Design the top fitting of a drone's compass mast. It joins a rod to a receiver whose heading must stay true to the rod's.

Take the rod's axis as the datum.

- Rod: 6 mm in diameter, with a 2.05 mm cross hole right through it, whose axis lies 4 mm below the rod's top end. A set screw's dimple near the rod's lower end sets its heading, and the pin belongs on the same side as the dimple.
- A 2 × 6 mm pin is available for that hole.
- Receiver: 64 mm across, 42 g, flat underneath, with two M3 threads 6 mm deep. They lie 10.5 mm from the axis, at 60° and 270° from the side where the pin goes in, counterclockwise seen from above.
- The joint to the rod is permanent; the receiver must be replaceable.
- Rotor vibration, rain and spray.
- 200 a year.

The receiver's two threads are unevenly placed, so it fits in only one position. The fitting has to carry that angle down to the rod. A 2 mm pin pressed in from one side enters the rod's cross hole and stops the fitting from turning, while adhesive in the socket takes out the play.

With a hole right through the rod, the fitting could also be pinned half a turn round, and the compass would then be 180° wrong for good. The rod as drawn still allows that, so I ask its designer to make the hole blind, drilled from the dimple's side only and 4.5 mm deep, before any are made. The pin, flush with the hub, reaches 4 mm into it; half a turn round, it meets solid metal and stands 4 mm proud.

I turn it from 6061-T6 bar and drill it in a jig. The hub is 10 mm across with a 6.1 mm bore, 8 mm deep, which puts the pin in the middle of the bonded length. A 3 mm hole continues through the top, so trapped air can escape as the rod goes in.

The plate is 30 mm across and 2 mm thick. That leaves 2.8 mm of metal outside the 3.4 mm screw holes, and the screw heads clear the hub underneath. M3 × 6 screws then reach 4 mm into the receiver. A wider plate would only add weight at the top of a thin mast.

The model, in OpenSCAD:

```openscad
// Mast dish.

$fn = 96;

M3_CLEAR = 3.4;
MAST_D = 6;
MAST_PIN = 2;
DISH_PIN_Z = -6;
PUCK_SCREW_R = 10.5;
PUCK_SCREW_ANGLES = [60, 270];

// Height of a 118 degree drill point over a step of d in diameter.
function cone(d) = d / 2 / tan(59);

// Diameters and heights, up the outside and up the inside.
MAST_DISH = [
    [[9, -10], [10, -9.5], [10, -2], [12, -1], [30, -1], [30, 1]],
    [[MAST_D + 0.1, -10], [MAST_D + 0.1, -2], [3, -2 + cone(MAST_D + 0.1 - 3)], [3, 1]]
];

module half_section(outside, inside) {
    last = len(inside) - 1;
    polygon([
        for (p = outside) [p[0] / 2, p[1]],
        for (i = [last:-1:0]) [inside[i][0] / 2, inside[i][1]]
    ]);
}

module dish() {
    difference() {
        rotate_extrude() half_section(MAST_DISH[0], MAST_DISH[1]);

        translate([0, 0, DISH_PIN_Z])
            rotate([0, 90, 0])
                cylinder(h = MAST_D, d = MAST_PIN - 0.02);

        for (a = PUCK_SCREW_ANGLES)
            rotate([0, 0, a])
                translate([PUCK_SCREW_R, 0, 0])
                    cylinder(h = MAST_D, d = M3_CLEAR, center = true);
    }
}

dish();
```
